The back and both rear sides of a treatment cart need an outer skin, 300 a year. Datum: floor level, x forward, y = 0 in the middle.

- It runs from z 136 to 900. The frame's floor plate at z 150 reaches y ±252 and x −293; leave 2 mm.
- The front shell ends at x 95.75, flush, with 1.5 mm between them. Its sides lean inward by 1.6°. On −y it has a round tab, 27 mm radius, round x 95, z 743, which runs into the edge in 14.75 mm rounds. Behind the tab a 5 mm steel plate hangs from the top of the frame, 2 mm inside the skin, from x 50 to 125 and down to z 703.
- A recessed panel closes the middle of the back: upright at x −186, then sloping out above and below, at 35° from level. The slopes would meet the upright at z 318 and 782; both bends are rounded to 110 mm radius.
- Mains inlet: 48 mm wide, 28 high, at y 0, z 195, its face at x −296.
- A fan and a speaker draw and sound through each side, in an area 190 × 42 mm round x −38, z 287. Fingers must stay out.

Six cleats, bonded inside the skin, hold it to the frame: on each side at x 50 and −200, z 150, and at x −90, z 872. The skin pulls off backward for service. It takes a 220 N push and must resist flame.

Every surface here is flat or bent one way only, so sheet will do. I cut the blank from 4 mm flame-retardant ABS with its openings, bend it hot over a form, and paint it. A forming mould of this size isn't needed for 300 a year.

The sides keep the 1.6° lean, and the back leans as much. The two upright rear corners are bent to 55 mm radius. The sides are cut away along the recessed panel's line, which leaves a low back wall and an overhang at the top. The overhang is closed by a cemented butt joint at y 0.

At the front the edge steps back round the tab and keeps the 1.5 mm gap.

Alone, this edge doesn't take the 220 N push. At mid-height it stands 280 mm from the recessed panel. Even held rigid there, with 560 mm of its height helping, it would bend in by about 220 × 280³ / (3 × 2200 × 2990) = 245 mm, and the seam would open to a hand. So the skin relies on the frame here, and I ask the frame's designer for an upright of 20 × 20 × 2 mm steel tube on each side. It stands from x 74 to 94, leans with the skin 2 mm inside it, and is welded at both ends: from the floor plate to z 866, but on −y only to z 703, where it meets the plate behind the tab, which backs the edge from there up. Under the push the tube gives about 1 mm, and the plate's lower end 2 to 3 mm. With the 2 mm gap the edge goes in 5 mm at most, too little to let a finger through the seam. The skin's shape stays as it is: its foremost cleats end at x 70, behind the tubes, so it still pulls off backward. The frame's model still lacks both uprights. Until they are in, the 220 N push isn't met, and the skin shouldn't be made.

Each vent has seven rows of slots. They are 3.6 mm wide, too narrow for a finger, at 6.4 mm pitch, and leave about 33 cm² open. The inlet's opening is 56 × 36 mm, 4 mm clear all round, so the shell slides off past it.

CAD program (CadQuery, mm):

```python
"""Rear shell."""

from math import cos, radians, sin, tan
import cadquery as cq

SKIRT_Z, DECK_Z = 136, 900
FRONT_X, REAR_X, HALF_WIDTH = 318, -299, 258  # at the skirt
SIDE_LEAN = 1.6
REAR_R = 55
SHELL_T, SEAM_X, SEAM_GAP = 4, 95, 1.5
WAIST_X, WAIST_R, WAIST_SLOPE, WAIST_LOW, WAIST_HIGH = -186, 110, 35, 318, 782  # the slopes meet the upright at these heights
STOP_Z = 743
STOP_TAB_R = 28
VENT_X, VENT_Z, VENT_PITCH, VENT_SLOT = -38, 287, 6.4, 3.6
VENT_ROWS = (((2, 29), (33, 53), (56, 69), (72, 79), (82, 88), (91, 95)),  # slots from and to, outward from the middle row and the middle line
             ((-15, 15), (19, 41), (45, 61), (65, 76), (79, 86), (89, 93)),
             ((2, 28), (32, 47), (51, 63), (66, 73), (76, 81), (84, 88)),
             ((-18, 18), (22, 39), (43, 54), (58, 65), (68, 74), (78, 82)))
INLET_Z = 195
INLET = (48, 28)


def block(xs, ys, zs):
    return (
        cq.Workplane("XY")
        .box(xs[1] - xs[0], ys[1] - ys[0], zs[1] - zs[0], centered=False)
        .translate((xs[0], ys[0], zs[0]))
    )


def side_y(z):
    return HALF_WIDTH - (z - SKIRT_Z) * tan(radians(SIDE_LEAN))


def side_frame(x, z, side=-1):
    """A place on the outside of a side wall; z points outward, y up."""
    lean = radians(SIDE_LEAN)
    return cq.Plane(
        origin=(x, side * side_y(z), z),
        xDir=(-side, 0, 0),
        normal=(0, side * cos(lean), sin(lean)),
    )


def hull():
    """The cabinet as one solid, its sides and back leaning in."""
    lean_in = (DECK_Z - SKIRT_Z) * tan(radians(SIDE_LEAN))
    across = (
        cq.Workplane("YZ")
        .polyline([
            (-HALF_WIDTH, SKIRT_Z),
            (HALF_WIDTH, SKIRT_Z),
            (HALF_WIDTH - lean_in, DECK_Z),
            (-HALF_WIDTH + lean_in, DECK_Z),
        ])
        .close()
        .extrude(500, both=True)
    )
    return (
        cq.Workplane("XZ")
        .polyline([
            (REAR_X, SKIRT_Z),
            (FRONT_X, SKIRT_Z),
            (FRONT_X, DECK_Z),
            (REAR_X + lean_in, DECK_Z),
        ])
        .close()
        .extrude(500, both=True)
        .intersect(across)
        .edges("not(<Z or >Z)")
        .edges("<X")
        .fillet(REAR_R)
    )


def ahead_of_seam(grow):
    """All that lies ahead of the seam, which steps back round the front shell's tab on -y."""
    x = SEAM_X - grow
    tab = (
        cq.Workplane("XZ", origin=(SEAM_X, 0, STOP_Z))
        .circle(STOP_TAB_R + grow)
        .extrude(400)
    )
    return (
        block((x, x + 600), (-400, 0), (0, 1000))
        .union(tab)
        .edges(cq.selectors.BoxSelector((x - 1, -399, STOP_Z - 40), (x + 1, -1, STOP_Z + 40)))
        .fillet(14 - grow)
        .union(block((x, x + 600), (0, 400), (0, 1000)))
    )


def waist():
    """What is scooped out of the back."""
    run = 200
    rise = run * tan(radians(WAIST_SLOPE))
    return (
        cq.Workplane("XZ")
        .polyline([
            (WAIST_X, WAIST_LOW),
            (WAIST_X, WAIST_HIGH),
            (WAIST_X - run, WAIST_HIGH + rise),
            (WAIST_X - run, WAIST_LOW - rise),
        ])
        .close()
        .extrude(400, both=True)
        .edges(">X and |Y")
        .fillet(WAIST_R)
    )


def vent_slots(plane):
    slots = cq.Workplane(plane)
    for row, spans in enumerate(VENT_ROWS):
        for a, b in spans:
            places = {(s * (a + b) / 2, up * row * VENT_PITCH) for s in (-1, 1) for up in (-1, 1)}
            slots = slots.pushPoints(sorted(places)).slot2D(b - a, VENT_SLOT)
    return slots.extrude(SHELL_T + 1, both=True)


walls = hull().faces("not(<Z or >Z or >X)").vals()
openings = (waist().val(), ahead_of_seam(SEAM_GAP / 2).val())
skin = [piece for f in walls for piece in f.cut(*openings).Faces()]
shell = cq.Workplane("XY").newObject([piece.thicken(-SHELL_T) for piece in skin]).combine()
for side in (-1, 1):
    shell = shell.cut(vent_slots(side_frame(VENT_X, VENT_Z, side)))
shell = shell.cut(block(
    (REAR_X - 5, REAR_X + 15),
    (-INLET[0] / 2 - 4, INLET[0] / 2 + 4),
    (INLET_Z - INLET[1] / 2 - 4, INLET_Z + INLET[1] / 2 + 4),
))
shell = shell.cut(block((REAR_X, WAIST_X), (-0.25, 0.25), (WAIST_HIGH, DECK_Z + 1)))  # the blank's cemented butt joint over the waist

result = shell
```
